When one burner of a grill is lit, its neighbour should be able to light from it. This part leads the flame across the gap.

Datum: the flat tops of two burners, at the same height, with centre lines 239 mm apart.
- Each burner has an upright peg, 4 mm thick and 13 mm high. The two pegs are 183 mm apart.
- Three gas ports lie 9 to 12 mm from each peg toward the other burner, all within 9.5 mm either side of the line between the pegs.
- A sheet divider hangs across the gap, 18 mm above the burner tops.
- The part reaches about 450 °C while the burners' spacing stays as it is. It must not push them apart.
- It comes off by hand for cleaning.
- 4,500 a year.

Gas from three ports has to be caught and kept together until it reaches the other burner. An inverted channel does this with the least metal. It is 1.2 mm 304, laser cut and bent twice, and then passivated.

It is 22 mm wide outside and 19.6 mm inside, just enough to span the three ports at each end. Its height of 10 mm leaves 8 mm below the divider. At 199 mm long it reaches 8 mm past each peg, so both groups of ports lie well under it.

It drops over the pegs through two 6 mm holes and stays there by its weight, so it lifts off without tools. The holes are 2 mm larger than the pegs for a reason: heated by 430 K, the 183 mm between them grow by 183 x 17e-6 x 430 = 1.3 mm, and the play of 1 mm at each end takes that up.

CAD program (FreeCAD, mm):

```python
"""Carry-over."""

import FreeCAD as App
import Part
from FreeCAD import Vector

SKIN = 1.2
PITCH = 239
PEG = (28, 345)

span = PITCH / 2 - PEG[0]
length = 2 * (span + 8)


def rounded_bar(width, height, radius):
    bar = Part.makeBox(length, width, height, Vector(-length / 2, -width / 2, 0))
    top_edges = [
        e for e in bar.Edges
        if e.BoundBox.XLength > 1 and e.CenterOfMass.z > height - 0.01
    ]
    return bar.makeFillet(radius, top_edges)


inside = rounded_bar(22 - 2 * SKIN, 10 - SKIN, SKIN)

channel = rounded_bar(22, 10, 2 * SKIN).cut(inside)
for x in (-span, span):
    channel = channel.cut(Part.makeCylinder(6 / 2, 20, Vector(x, 0, 0)))

result = channel
Part.show(result)
```
